A six-axis industrial robot's forearm, 400 a year, holds the wrist in a fork and is rolled from its other end. From the wrist's centre, with x toward the elbow and z along the wrist's bend axis, the drive's hub meets it at x = 528 mm (60 mm spigot 5 mm high, six M8 on a 120 mm circle, one 6 mm dowel), and two bearing carriers sit on faces at z = ±72 mm (100 mm pilots, six M5 on 113 mm circles) with a wrist 88 mm wide and 75 mm in radius swinging between them; its nose, 62 mm in radius, bends 115° to each side. Two motors with two leads each, 40 x 40 x 126 mm, enter from opposite faces at x = 140 and 205 mm (M4 on 26 x 78 mm), covers take M4 at (−73, 0), (172, ±53) and (249, 0), and the elbow drive bends it with 612 N m.

A hollow, light shape with a fork suits a cored sand casting in A356, and 400 a year doesn't pay for a die.

The cheeks run from z = 47 to 72 mm, so the wrist has 3 mm at each side. Both 100 mm bores are finished in line, because the wrist's two bearings share them. The fork's floor lies at x = 106 mm, 31 mm behind the wrist, and a 7 mm wall there closes off the motor room. The gap is for the wrist's nose, which at full bend passes the floor's edge by less than 6 mm.

That room is 122 x 104 x 126 mm. A 116 x 68 mm window on each side lets one motor in and gives access to the back of the other.

The neck is a tube about 84 mm across with a 6 to 7 mm wall. Its modulus is at least 27,600 mm³, so 612 N m gives 22 MPa; the size serves stiffness.

Six 8 mm ribs spread the neck into the 142 mm root flange, 13 mm thick. The screws' seats are milled between them.

The part in CadQuery (millimetres):

```python
"""Forearm."""

import math
import cadquery as cq

FOREARM_L = 675  # the elbow's axis to the wrist centre, along the roll axis
STOCK = 3  # on the machined faces of castings
BLEND, SMALL_BLEND = 5, 3  # inside corners of castings
LEAD = 0.8  # lead-in chamfer of bores and spigots
REAM_STOCK, REAM_DEEPER = 0.2, 1.5  # a dowel hole is drilled smaller and deeper
TAP_ROOM = 2  # pitches of drilled hole under a thread
PITCH = {4: 0.7, 5: 0.8}
CLEAR = {8: 9}
CORE = {4: 3.3, 5: 4.2}
POINT = math.tan(math.radians(20))


def polar(radius, angle):
    return radius * math.cos(math.radians(angle)), radius * math.sin(math.radians(angle))


def circle_of(pcd, count, start=0):
    return [polar(pcd / 2, start + 360 * k / count) for k in range(count)]


def corners_of(dx, dy, x=0, y=0):
    return [(x + u * dx / 2, y + v * dy / 2) for u, v in ((1, 1), (-1, 1), (-1, -1), (1, -1))]


def outline(points, plane="XY", z=0):
    """A closed outline at height z of the plane. A corner (x, y, r) is rounded."""
    bends = []
    for k, p in enumerate(points):
        here, r = cq.Vector(*p[:2]), p[2] if len(p) > 2 else 0
        back, on = ((cq.Vector(*q[:2]) - here).normalized() for q in (points[k - 1], points[(k + 1) % len(points)]))
        if r:
            half = back.getAngle(on) / 2
            run = r / math.tan(half)
            bends.append([here + back * run, here + (back + on).normalized() * (r / math.sin(half) - r), here + on * run])
        else:
            bends.append([here])
    end = bends[-1][-1]
    path = cq.Workplane(plane).workplane(offset=z).moveTo(end.x, end.y)
    for bend in bends:
        if (bend[0] - end).Length > 1e-5:
            path = path.lineTo(bend[0].x, bend[0].y)
        if len(bend) == 3:
            path = path.threePointArc((bend[1].x, bend[1].y), (bend[2].x, bend[2].y))
        end = bend[-1]
    return path.close()


def inset(points, by):
    """An anticlockwise outline of rounded corners, moved inward."""
    moved = []
    for k, (x, y, r) in enumerate(points):
        here = cq.Vector(x, y)
        a = (here - cq.Vector(*points[k - 1][:2])).normalized()
        b = (cq.Vector(*points[(k + 1) % len(points)][:2]) - here).normalized()
        there = here + cq.Vector(-a.y - b.y, a.x + b.x) * (by / (1 + a.dot(b)))
        moved.append((there.x, there.y, r - math.copysign(1, a.cross(b).z) * by))
    return moved


def rounded_box(dx, dy, radius, x=0, y=0):
    return [(*p, radius) for p in corners_of(dx, dy, x, y)]


def sink(section, plane, spots):
    """Tools for a set of holes; section is the half section (radius, height) of one."""
    tool = cq.Workplane("XZ").polyline(section).close().revolve(360, (0, 0, 0), (0, 1, 0)).val()
    return cq.Workplane(plane).pushPoints(spots).eachpoint(lambda place: tool.moved(place), True)


def recess(plane, d, depth):
    """A bore from the plane down, with a lead-in at its mouth."""
    mouth = d / 2 + LEAD
    return sink([(0, 0.5), (mouth, 0.5), (mouth, 0), (d / 2, -LEAD), (d / 2, -depth), (0, -depth)], plane, [(0, 0)])


def drill(plane, spots, size, depth):
    """Holes with a flat floor."""
    return cq.Workplane(plane).pushPoints(spots).circle(size / 2).extrude(-depth)


def pilot(plane, spots, size, depth, core, deeper):
    """Holes that go on as the smaller one that was drilled for them."""
    floor = depth + deeper
    section = [(0, 0), (size / 2, 0), (size / 2, -depth), (core / 2, -depth), (core / 2, -floor), (0, -floor - core / 2 * POINT)]
    return sink(section, plane, spots)


def tap(plane, spots, size, depth):
    return pilot(plane, spots, size, depth, CORE[size], TAP_ROOM * PITCH[size])


def ream(plane, spots, size, depth):
    return pilot(plane, spots, size, depth, size - REAM_STOCK, REAM_DEEPER)


def oval(x, half_y, half_z, fullness):
    """A section across x: fullness 2 is an ellipse, 4 nearly square."""
    power = lambda v: math.copysign(abs(v) ** (2 / fullness), v)
    ways = [polar(1, 15 * k + 7.5) for k in range(24)]
    points = [cq.Vector(x, half_y * power(u), half_z * power(v)) for u, v in ways]
    return cq.Wire.assembleEdges([cq.Edge.makeSpline(points, periodic=True)])


def flow(rows):
    """A smooth solid through rows (x, half height, half width, fullness)."""
    return cq.Solid.makeLoft([oval(*row) for row in rows])


DOWEL_IN, DOWEL_L = 10, 16  # the dowels are m6 in H7 holes, drawn at their nominal size
BELT_PITCH = 5
BEND_BELT, FLANGE_BELT = (30, 24, 83), (30, 24, 109)


def pitch_radius(teeth):
    return teeth * BELT_PITCH / (2 * math.pi)


def belt_length(belt):
    """The distance between the pulleys."""
    r1, r2, centres = pitch_radius(belt[0]), pitch_radius(belt[1]), belt[2] * BELT_PITCH / 2
    for _ in range(20):
        slope = math.asin((r1 - r2) / centres)
        centres = (belt[2] * BELT_PITCH - r1 * (math.pi + 2 * slope) - r2 * (math.pi - 2 * slope)) / (2 * math.cos(slope))
    return centres


BEND_MOTOR_X, FLANGE_MOTOR_X = belt_length(BEND_BELT), belt_length(FLANGE_BELT)
WRIST_PLATE_SPOTS = (26, 78)
ROLL_SEAT, ROLL_GEAR_OUT = 108, 25
HUB_THICK, HUB_SPIGOT, HUB_SPIGOT_H = 14, 60, 5
HUB_PCD, HUB_SCREWS, HUB_SCREW, HUB_DOWEL = 120, 6, 8, 6
ROOT_X = FOREARM_L - (ROLL_SEAT + ROLL_GEAR_OUT + HUB_THICK)
ROOT = cq.Plane((ROOT_X, 0, 0), (0, 0, 1), (1, 0, 0))  # the root face
ROOT_R, ROOT_T, ROOT_RIB_L, ROOT_RIB_T, ROOT_RIB_Y, ROOT_SEAT_W = 71, 13, 105, 8, 28, 26
ROOT_WASHER = (16, 1.6)  # captive on each root screw
ROOT_MOUTH = 55  # as cored
FORK_R, FORK_SIDE, FORK_GAP, CROTCH_X, FORK_WALL = 81, 72, 47, 106, 6
FORK_END, FORK_NECK, FORK_TAIL, FORK_TAIL_ROUND, FORK_SHOULDER = 257, 69, 57, 44, 22
FORK_KNEE = FORK_R * math.tan(math.radians(FORK_SHOULDER / 2))
FORK_DIP = FORK_KNEE + (FORK_R - FORK_NECK) / math.tan(math.radians(FORK_SHOULDER))
FORK_HALF = [(FORK_END, FORK_TAIL, FORK_TAIL_ROUND), (FORK_DIP, FORK_NECK, 60), (FORK_KNEE, FORK_R, FORK_R), (-FORK_R, FORK_R, FORK_R)]
FORK = FORK_HALF + [(x, -y, r) for x, y, r in FORK_HALF[::-1]]
NECK = [(184, 56, 68, 3.4), (226, 55, 67, 3.2), (268, 51, 60, 2.7), (310, 46, 49, 2.2), (352, 44, 44, 2), (394, 42, 42, 2), (436, 42, 42, 2),
        (478, 43, 43, 2), (520, 45, 45, 2)]  # x, half height, half width, fullness
MOTOR_ROOM, MOTOR_ROOM_X, MOTOR_ROOM_ROUND = (122, 104, 126), 174, 24  # long, high, wide
SHELF_X, SHELF_Y, SHELF_Z, SHELF_BOSS, SHELF_THICK = 172.5, 23, -14, 7, 14  # between the two motors, for the clip of their leads
SIDE_WINDOW = (116, 68, 10)
CARTRIDGE_PILOT, CARTRIDGE_PCD, CARTRIDGE_SCREWS, CARTRIDGE_SCREW = 100, 113, 6, 5  # what sits in each cheek
COVER_SPOTS = [(-73, 0), (172, 53), (172, -53), (249, 0)]
BEND_ZERO_R, BEND_ZERO_TURN, BEND_ZERO_D = 70, -65, 4  # at the bend axis's zero a 4 mm pin goes through the cheek on the +z side into the wrist
# the drive on the +z side bends the wrist, the one on the -z side turns the tool
SIDES = [cq.Plane((0, 0, way * FORK_SIDE), (1, 0, 0), (0, 0, way)) for way in (1, -1)]
SIDE_MOTORS = (BEND_MOTOR_X, FLANGE_MOTOR_X)
CARTRIDGE_SPOTS = circle_of(CARTRIDGE_PCD, CARTRIDGE_SCREWS, 30)
ROOT_SPOTS = circle_of(HUB_PCD, HUB_SCREWS)
ROOT_SEATS = [(y, math.sqrt(HUB_PCD ** 2 / 4 - y * y) - ROOT_WASHER[0] / 2 - 1) for y in sorted({round(y, 3) for x, y in ROOT_SPOTS})]  # across; where the cutter ends
ROOT_CUTTER = 8


def root_seat(y):
    """Outline of a milled seat for a screw's head, on the back of the root flange."""
    return rounded_box(ROOT_CUTTER + 1, ROOT_SEAT_W, ROOT_CUTTER / 2 + 0.4, ROOT_X - ROOT_T - ROOT_CUTTER / 2 - 0.5, y)


def forearm_outside():
    back = ROOT_X - ROOT_T - STOCK
    crotch = (
        cq.Workplane(origin=(-20, 0, 0))
        .box(2 * CROTCH_X + 40, 2 * (FORK_R + 5), 2 * FORK_GAP)
        .edges("|Y").fillet(10)
    )
    flange = outline(
        [(0, back - 1), (40, back - 1), (ROOT_R, back + 1.5, 1.5), (ROOT_R, ROOT_X + STOCK), (0, ROOT_X + STOCK)], "ZX"
    ).revolve(360, (0, 0, 0), (0, 1, 0))
    forearm = (
        outline(inset(FORK, -1.6))
        .extrude(FORK_SIDE + STOCK, taper=1.2)
        .mirror("XY", union=True)
        .cut(crotch)
        .union(cq.Workplane(obj=flow(NECK)))
        .union(flange)
        # the seam of neck and flange
        .edges(cq.selectors.BoxSelector((back - 2, -50, -50), (back + 3, 50, 50), boundingbox=True))
        .fillet(SMALL_BLEND)
    )
    for way in (1, -1):  # six ribs flare from the neck to the root flange
        rib = lambda low, high: [(back - ROOT_RIB_L, way * low), (back + 4, way * low), (back + 4, way * high), (back - 3, way * high), (back - 42, way * (low + 11), 120)]
        forearm = forearm.union(outline(rib(39, ROOT_R - 3), "XY", -ROOT_RIB_T / 2).extrude(ROOT_RIB_T))
        for y in (ROOT_RIB_Y, -ROOT_RIB_Y):
            forearm = forearm.union(outline(rib(25, ROOT_R - 10), "XZ", y - ROOT_RIB_T / 2).extrude(ROOT_RIB_T))
    return forearm


def forearm_room():
    plan = [(x, y, MOTOR_ROOM_ROUND if x > MOTOR_ROOM_X else BLEND) for x, y in corners_of(MOTOR_ROOM[0], MOTOR_ROOM[1] + 1, MOTOR_ROOM_X)]
    neck = flow([(x, y - FORK_WALL - 1, z - FORK_WALL - 2 * (n > 3), n) for x, y, z, n in NECK[:-1]] + [(NECK[-1][0], 26, 26, 2)])
    low, wide = -FORK_SIDE - STOCK, 2 * (FORK_SIDE + STOCK)
    shelf = rounded_box(2 * SHELF_BOSS, FORK_TAIL, SHELF_BOSS - 1, SHELF_X, SHELF_Y - SHELF_BOSS + FORK_TAIL / 2)
    return (
        cq.Workplane(origin=(MOTOR_ROOM_X, 0, 0))
        .box(*MOTOR_ROOM)
        .edges("|X").fillet(20)
        .intersect(outline(plan, z=-FORK_SIDE).extrude(2 * FORK_SIDE))  # it follows the round of the fork's tail
        .union(cq.Workplane(obj=neck))
        .union(cq.Workplane("YZ", origin=(ROOT_X + STOCK, 0, 0)).circle(ROOT_MOUTH / 2).extrude(-24))
        .union(outline(rounded_box(*SIDE_WINDOW, MOTOR_ROOM_X), z=low).extrude(wide))
        .union(cq.Workplane(origin=(0, 0, low)).circle(CARTRIDGE_PILOT / 2 - STOCK).extrude(wide))
        .cut(outline(shelf, z=SHELF_Z - SHELF_THICK).extrude(SHELF_THICK))
    )


def make_forearm():
    forearm = (
        forearm_outside()
        .cut(forearm_room())
        .intersect(cq.Workplane().box(2 * ROOT_X, 4 * FORK_R, 2 * FORK_SIDE))  # faces off the root and both sides
        .cut(recess(ROOT, HUB_SPIGOT, HUB_SPIGOT_H + 2))
    )
    for side in SIDES:
        forearm = forearm.cut(recess(side, CARTRIDGE_PILOT, FORK_SIDE))
    for y, floor in ROOT_SEATS:
        seat = outline(root_seat(y), z=floor).extrude(ROOT_R)
        forearm = forearm.cut(seat).cut(seat.mirror("XY"))
    forearm = (
        forearm
        .cut(drill(ROOT, ROOT_SPOTS, CLEAR[HUB_SCREW], ROOT_T))
        .cut(ream(ROOT, [polar(HUB_PCD / 2, 90)], HUB_DOWEL, DOWEL_L - DOWEL_IN + 1))
        .cut(drill(SIDES[0], [polar(BEND_ZERO_R, BEND_ZERO_TURN - 90)], BEND_ZERO_D, FORK_SIDE - FORK_GAP + 1))
    )
    for side, x in zip(SIDES, SIDE_MOTORS):
        forearm = (
            forearm
            .cut(tap(side, CARTRIDGE_SPOTS, CARTRIDGE_SCREW, 11.5))
            .cut(drill(side, corners_of(*WRIST_PLATE_SPOTS, x), 4, 14))
            .cut(tap(side, COVER_SPOTS, 4, 9.5))
        )
    return forearm.cut(tap(cq.Plane((0, 0, SHELF_Z), (1, 0, 0), (0, 0, 1)), [(SHELF_X, SHELF_Y)], 5, 10))


result = make_forearm()
```
